- Links an air piston to a tool plate. Datum: the plate's inner face, with the rod running back from it.
- Plate: seat 10.1 across and 2 deep; an M5 screw reaches 9.3 into the rod.
- Piston end: a carrier whose front face is at 68.5, with a seat 10.02 across and 1.5 deep; an M5 bolt reaches 10.1 into the rod.
- Runs at 500 mm/s through a 10.025 bearing and a nitrile lip seal. Retracted, the bearing starts at 6.5.
- Fitted from the rear, plate end first, through that seal.
- Must be held while its bolt is tightened to 3 N m.
- 314 N push; up to 2 kN pull at the end stop.
- Dusty, damp air. 3,000 a year.

Length follows from the seats: 68.5 + 2 + 1.5 = 72 mm. I cut it from stainless bar that is sold hard chromed and polished to f8, so the running surface needs no work here. Both ends are faced and tapped M5, 13 deep, so neither screw reaches the tap's lead.

For the spanner I mill two flats, 9 across and 5 long. They end in a 30° ramp, because a square step would cut the lip seal when the rod is pushed through. When retracted, the ramp's end stays 2.6 mm short of the bearing.

The weakest section is at the flats, round the thread. It has about 56 mm², so 2 kN gives 36 MPa.

CAD program (FreeCAD, mm):

```python
"""Piston rod. A length of hard-chromed f8 stainless bar, tapped at both ends; the spanner flats lie at z = 0.

z = 0 is the rod's plate end, 2 in front of the plate's inner face, and z runs back to the piston.
The _X values count from the front face of the cylinder's body, with the plate 8.5 out from its retracted place.
"""

import FreeCAD as App
import Part
from FreeCAD import Vector
from math import radians, tan

STROKE = 50
HOME_GAP = 6  # plate to body, retracted
OUT = 8.5
ROD_D = 10  # chromed and polished f8 bar as sold
RING_LIP = 1.8
RING_GROOVE_W = 1.1
RING_DEPTH = RING_LIP + RING_GROOVE_W  # end face to what a snap ring holds
M5 = (5, 0.8, 4.2)
DRILL_POINT = 140
TAP_ROOM = 1.5  # drilled beyond a blind thread
THREAD_LEAD = 0.2
ROD_SEAT_DEPTH = 2
ROD_THREAD_L, ROD_CHAMFER = 13, 0.4  # the screws end short of the tap's lead
FLATS_AF = 9
FLATS_L = 5
FLATS_RAMP = 30  # their run-out passes the rod seal's lip unharmed
ROD_COVER_L = 7
BUMPER_PROUD = 2.6
HOLDER_SEAT_DEPTH = 1.5
FRONT_STOP_X = RING_DEPTH + ROD_COVER_L + BUMPER_PROUD
HOLDER_X = FRONT_STOP_X + STROKE - OUT
PLATE_X = -HOME_GAP - OUT
ROD_X = PLATE_X - ROD_SEAT_DEPTH
PISTON_ROD_L = HOLDER_X + HOLDER_SEAT_DEPTH - ROD_X
ORIGIN = Vector(0, 0, 0)
X_AXIS, Z_AXIS = Vector(1, 0, 0), Vector(0, 0, 1)


def point_length(d):
    """Length of a drill's point."""
    return d / 2 / tan(radians(DRILL_POINT / 2))


def half_section(points):
    """A closed outline of (diameter, z) beside the Z axis, to be revolved."""
    corners = [Vector(d / 2, 0, z) for d, z in points]
    return Part.Face(Part.makePolygon(corners + corners[:1]))


def stepped_hole(steps, lead=0.0, pointed=False):
    """A hole from z = 0 down through steps of (diameter, depth), with a chamfered mouth and a drill's point."""
    outline, top = [(0, 0)], lead
    if lead:
        outline.append((steps[0][0] + 2 * lead, 0))
    for d, depth in steps:
        outline += [(d, -top), (d, -depth)]
        top = depth
    outline.append((0, -top - pointed * point_length(steps[-1][0])))
    return half_section(outline).revolve(ORIGIN, Z_AXIS, 360)


def tapped_hole(thread, length):
    """A blind thread with its tap drill."""
    return stepped_hole([(thread[0], length), (thread[2], length + TAP_ROOM)], THREAD_LEAD, pointed=True)


rod = Part.makeCylinder(ROD_D / 2, PISTON_ROD_L)
rod = rod.makeChamfer(ROD_CHAMFER, [e for e in rod.Edges if isinstance(e.Curve, Part.Circle)])

hole = tapped_hole(M5, ROD_THREAD_L)
rod = rod.cut(hole.rotated(ORIGIN, X_AXIS, 180))
rod = rod.cut(hole.translated(Vector(0, 0, PISTON_ROD_L)))

# the cutter for the flats runs on past the rod's surface at the ramp's slope
flat_x, outer_x = FLATS_AF / 2, ROD_D
ramp_end = FLATS_L + (outer_x - flat_x) / tan(radians(FLATS_RAMP))
outline = [(flat_x, 0), (outer_x, 0), (outer_x, ramp_end), (flat_x, FLATS_L), (flat_x, 0)]
profile = Part.Face(Part.makePolygon([Vector(x, -ROD_D, z) for x, z in outline]))
flat = profile.extrude(Vector(0, 2 * ROD_D, 0))
rod = rod.cut(flat)
rod = rod.cut(flat.rotated(ORIGIN, Z_AXIS, 180))

result = rod
Part.show(result)
```
